Between a vacuum chamber's port and the valve below it sits a short vessel, and this part is its wall. Above, it is welded to a flange with a 98 mm bore, whose clamping groove begins at 115 mm diameter; below, to a floor disc 110 mm across. Three tubes enter radially, with axes 29.9 mm above the wall's lower end: 28 mm tubes at 36° and 90°, and a 20 mm tube at 280°. A valve on the tube at 90° pulls down with about 20 N, 250 mm out from the wall. The height available is 77 mm, including the 5 mm floor disc. Outside is air at 1 bar, inside high vacuum. Forty a year are needed.

The wall must lie outside the 98 mm bore and inside the clamps' groove, so tube of 110 mm fits and ends flush with the floor disc. It is sawn from 304 tube, which welds to its neighbours and can be cleaned for vacuum.

Air pressure asks for little: 0.1 · 55/3 = 1.8 MPa with a 3 mm wall. The valve matters more. Its 5 N m acts on a joint 28 mm high, as about 180 N at the top and bottom of the weld, and 3 mm gives that weld a firm edge.

At 72 mm long, the body leaves 28 mm of wall above the larger holes, which keeps the tubes' clamps away from those on the flange. The holes are drilled in a jig at the tubes' outside sizes, so each tube passes into the wall before it is welded.

The model, in FreeCAD:

```python
"""Spool body. Above the gate, with the ports for gauge, roughing line and vent."""

import math

import FreeCAD as App
import Part
from FreeCAD import Vector

FOOT_H = 30
CABINET_H = 383
DECK = FOOT_H + CABINET_H
KF = {16: (30, 17.2, 20, 16), 25: (40, 26.2, 28, 24)}  # ISO 2861: outside, recess, tube, bore
WEB = 3.9
FLANGE_T = 12
SPOOL_D = 110
SPOOL_WALL = 3
SPOOL_L = 72
SPOOL_TOP = DECK - WEB
SPOOL_LOW = SPOOL_TOP - FLANGE_T - SPOOL_L
SIDE_PORT_Z = 355
GAUGE_A = 36
VENT_A = 280

body = Part.makeCylinder(SPOOL_D / 2, SPOOL_L)
body = body.cut(Part.makeCylinder(SPOOL_D / 2 - SPOOL_WALL, SPOOL_L))
for size, a in ((25, GAUGE_A), (25, 90), (16, VENT_A)):
    direction = Vector(math.cos(math.radians(a)), math.sin(math.radians(a)), 0)
    port = Part.makeCylinder(KF[size][2] / 2, SPOOL_D, Vector(0, 0, SIDE_PORT_Z - SPOOL_LOW), direction)
    body = body.cut(port)

result = body
Part.show(result)
```
